- One fork design serves five pivots in a wheeled robot's suspension: both ends of two front dampers, and one end of the rear axle.
- It is fixed to a flat steel face, which is the datum. At the axle that is one side of a 30 mm square tube that runs along the pin, flat over 22 mm between its rounded corners.
- Pivot: a 10 mm pin, parallel to that face and 25 mm from it.
- What swings on the pin is 23.4 mm wide at the dampers. At the axle it is 23.2 mm wide and needs about 0.8 mm of end play.
- A damper's spring seat, 42 mm across, starts 25 mm from the pin's axis; the fork must stay clear of it.
- Worst load across the pin: 3.4 kN from a damper on its bump stop, of which 3.2 kN acts parallel to the mounting face, square to the pin.
- Worst load along the pin: 0.94 kN at the axle, which this fork alone holds sideways. The loaded robot has about 120 kg on its rear tyres, and they skid at about 0.8 of that weight.
- Spray and grit.
- 750 a year.

A folded U does this in one piece: its back lies on the mounting face and its two legs hold the pin. It is laser cut from 3 mm S355, which welds well.

The legs stand 24 mm apart inside. That leaves 0.6 mm at a damper and 0.8 mm at the axle, and makes 30 mm outside, a stock length for shoulder screws.

The sideways load sets the legs' width. At 25 mm from the face, 3.2 kN makes 80 N m. Two legs of 3 x 30 mm have 900 mm³ between them, so the root sees 89 MPa, a quarter of the yield stress. The legs end in a 15 mm radius round the pin, 10 mm short of the spring seat.

The axle's push along the pin bends the legs the weak way: 0.94 kN, 22 mm above the back, makes 21 N m. One leg alone, with 45 mm³, would see 460 MPa and yield. The screw's head and nut tie it to the other, so both bend, at 230 MPa if the screw has no slack, two thirds of the yield stress. Slack along its shoulder loads the first leg more. A leg gives 0.1 mm under 0.4 kN, so with that much slack the legs carry 0.67 and 0.27 kN, and the first sees 330 MPa, only just below yield. Any more slack is taken up with a shim under the head.

Folding and welding both move the holes. So they are drilled and reamed to 10.1 mm only after welding, and each pair lines up.

The model, in OpenSCAD:

```openscad
// Fork.

$fn = 96;

TUBE = 30;
HALF_TUBE = TUBE / 2;
FORK_HALF = 15;
FORK_T = 3;
FORK_REACH = 25;
BORE_D = 10.1;
eps = 0.01;

// An upright outline with its two lower corners rounded.
module trough(half, bottom, top, radius) {
    hull() {
        for (side = [-1, 1])
            translate([side * (half - radius), bottom + radius])
                circle(radius);
        translate([-half, top - 1])
            square([2 * half, 1]);
    }
}

// The section of a folded U, by its outside sizes, with its back on y = 0 and bends of one thickness inside.
module channel(half, height, t) {
    difference() {
        trough(half, 0, height, 2 * t);
        trough(half - t, t, height + eps, t);
    }
}

// The side outline: a slot as wide as the tube, with the bore through its upper end.
module side() {
    difference() {
        hull()
            for (z = [-FORK_REACH, FORK_REACH])
                translate([0, z])
                    circle(HALF_TUBE);
        translate([0, FORK_REACH])
            circle(d = BORE_D);
    }
}

intersection() {
    rotate([90, 0, 0])
        linear_extrude(TUBE, center = true)
            channel(FORK_HALF, FORK_REACH + HALF_TUBE, FORK_T);
    rotate([90, 0, 90])
        linear_extrude(2 * (FORK_HALF + eps), center = true)
            side();
}
```
